A glowing panel in the chest of a toy robot, lit from behind by one blue LED. It should spread the light, hide the works and lie flush with the torso's skin.

Heights are from the floor, depths forwards from the torso's seam:
- Pocket with a flat seat at depth 10.6. Half width 14.2 at height 93.2, growing evenly towards 16.9 at 112. Lower corners of radius 3; the lower edge bows up 1.6 in the middle. The pocket widens forwards by 1 degree.
- The pocket runs out through the torso's top edge, under the head: height 105.65 in the middle, about 108 at x = ±17.
- Torso skin, elliptical across: depth 25 at height 94 (half width 34.5), 21.2 at 100.5 (32.3), 15.6 at 106.5 (28).
- LED hole, 4.6 across, at height 98.5; below it a slot in the seat, 2.4 wide, down to 94.9.
- Must survive an 850 mm drop. 60,000 a year.

Light has to pass and a drop must not crack it, so I mould it in clear blue polycarbonate. The core is frosted, which scatters the single LED's light and hides what lies behind.

The seat is far behind the skin, about 14 mm at the middle of the lower edge. A solid block would sink and cool slowly. The window is therefore a hollow cap with walls 1.4 mm thick, open at the back. Its front follows the torso's curve, so it lies flush.

The rim stands on the flat seat with 0.05 mm for cement, and round the sides it is 0.05 mm smaller than the nominal outline. The sides narrow forwards by 0.6 degrees for the mould. With the pocket's own draft, this leaves a fine groove that shows round the front.

The gate sits on the hidden rim, over the slot in the seat, so its scar neither shows nor lifts the window.

The model, in CadQuery:

```python
"""Chest window. x runs across, y up from the floor and z forwards from the torso's seam; constants that end in _Z are heights, along y."""

import math
import cadquery as cq

FINE_DRAFT = 0.6  # the window's sides, and the torso's flanks and top edge
PLAY = 0.15  # between a moulding and its seat
BOND = 0.05  # cement line
WAIST_Z = 60
TORSO_ROWS = [(55, 18.2, 13.4), (59.5, 24.3, 18.7), (66, 29.3, 23), (73, 32.6, 25.7), (80, 34.4, 27), (87, 35.1, 27),
              (94, 34.5, 25), (100.5, 32.3, 21.2), (106.5, 28, 15.6), (112, 21.6, 8.8)]
NECK_Z, SADDLE = 105.8, [(8.5, 0), (17, 2.3), (27, 6)]  # the seat of the head: half width, and height over the neck
WINDOW_TOP, WINDOW_LOW, WINDOW_CORNER, WINDOW_BOW, WINDOW_SEAT, WINDOW_WALL = (16.9, 108), (14.2, 93.2), 3, 1.6, 10.6, 1.4


def hoop(y, half, mid, high):
    """A closed elliptic section across y about (0, mid)."""
    turns = [2 * math.pi * k / 24 for k in range(24)]
    points = [cq.Vector(-half * math.sin(t), y, mid - high * math.cos(t)) for t in turns]
    return cq.Wire.assembleEdges([cq.Edge.makeSpline(points, periodic=True, parameters=list(range(25)))])


RIM = 0.8  # the widest line of a half lies this far behind its seam, which gives the rim its draft


def saddle(lift):
    """The line along which head and torso meet, raised by lift."""
    return [(x, NECK_Z + z + lift * (1.05 if z else 1)) for x, z in SADDLE]


def torso_body(inset=0.0):
    """The torso's front around the window as a solid, this far inside its outer face."""
    sections = []
    for k, (z, half, deep) in enumerate(TORSO_ROWS):
        a, b = TORSO_ROWS[max(k - 1, 0)], TORSO_ROWS[min(k + 1, len(TORSO_ROWS) - 1)]
        wide, high = (inset * math.hypot(1, (b[i] - a[i]) / (b[0] - a[0])) for i in (1, 2))
        sections.append(hoop(z, half - wide, -RIM, deep + RIM - high))
    side = [(SADDLE[-1][0], WAIST_Z), *saddle(-PLAY - inset)[::-1]]
    front = (
        cq.Workplane("XY")
        .polyline([*side, *((-x, y) for x, y in side[::-1])])
        .close()
        .extrude(40, taper=FINE_DRAFT)
    )
    return cq.Workplane(obj=cq.Solid.makeLoft(sections)).intersect(front)


def window_plan(grow=0.0):
    (top_x, top), (low_x, low) = WINDOW_TOP, WINDOW_LOW
    return (
        cq.Sketch()
        .segment((low_x + grow, low - grow), (top_x + grow, top + 4))
        .segment((-top_x - grow, top + 4))
        .segment((-low_x - grow, low - grow))
        .arc((-low_x - grow, low - grow), (0, low + WINDOW_BOW - grow), (low_x + grow, low - grow))
        .assemble()
        .vertices("<Y")
        .fillet(WINDOW_CORNER + grow)
        .reset()
    )


def window_prism(grow, z0, z1=30):
    """The window's plan, standing from z0 to z1 and narrowing toward z1 by the draft."""
    return (
        cq.Workplane("XY", origin=(0, 0, z0))
        .placeSketch(window_plan(grow))
        .extrude(z1 - z0, taper=FINE_DRAFT)
    )


hollow = torso_body(WINDOW_WALL).intersect(window_prism(-WINDOW_WALL, WINDOW_SEAT))

result = torso_body().intersect(window_prism(-BOND, WINDOW_SEAT + BOND)).cut(hollow)
```
